- The finger button of a handheld-size controller. It presses a small switch and shows a light from the board beneath.
- Datum: top of the switch's stem, z up. The stem is 3.5 mm in diameter; the switch's body begins at z = -3.5.
- Travel 0.25 mm, force 1.6 N.
- The cover above has a 7.8 mm round hole. Its outer face is at z = 1. Around the hole, from below, is a recess 9.8 mm in diameter whose ceiling is at z = -1.
- The cover is lowered over the button last, and must then keep it from falling out.
- Children press it often; dry rooms.
- One per controller, 10,000 a year.

Light has to pass through it, and fingers press it often, so it is moulded in polycarbonate, which is clear and tough.

It is a round cap that simply rests on the stem. The 3.7 mm bore leaves 0.1 mm all round, enough to drop on and still stay centred. A 7 mm body passes the cover's hole with 0.4 mm play per side. The 9 mm flange cannot pass, so the cover keeps the button in without a clip. The flange sits 0.6 mm below the recess's ceiling and does not hold the switch down.

The skirt ends 0.9 mm above the switch's body, well beyond the 0.25 mm travel. The top stands 0.4 mm proud of the cover, easy to feel. A hard push therefore bears on the switch itself, which is to be tested. With no undercuts, a two-plate injection mould is enough.

The model, in OpenSCAD:

```openscad
// Power button. Lit cap that sits over the switch's stem, whose top is at z = 0; the cover keeps it in by its flange.

$fn = 96;

EDGE = 0.3;  // chamfer at the bore's mouth
BUTTON_D = 7;
BUTTON_FLANGE = 9;
BUTTON_SKIRT = 2.6;
STEM_D = 3.5;

bore = STEM_D / 2 + 0.1;
side = BUTTON_D / 2;
flange = BUTTON_FLANGE / 2;

module cap() {
    rotate_extrude()
        polygon([
            [0, 0],
            [bore, 0],
            [bore, EDGE - BUTTON_SKIRT],
            [bore + EDGE, -BUTTON_SKIRT],
            [flange, -BUTTON_SKIRT],
            [flange, 1 - BUTTON_SKIRT],
            [side, 1 - BUTTON_SKIRT],
            [side - 0.1, 1],
            [side - 0.5, 1.4],
            [0, 1.4]
        ]);
}

cap();
```
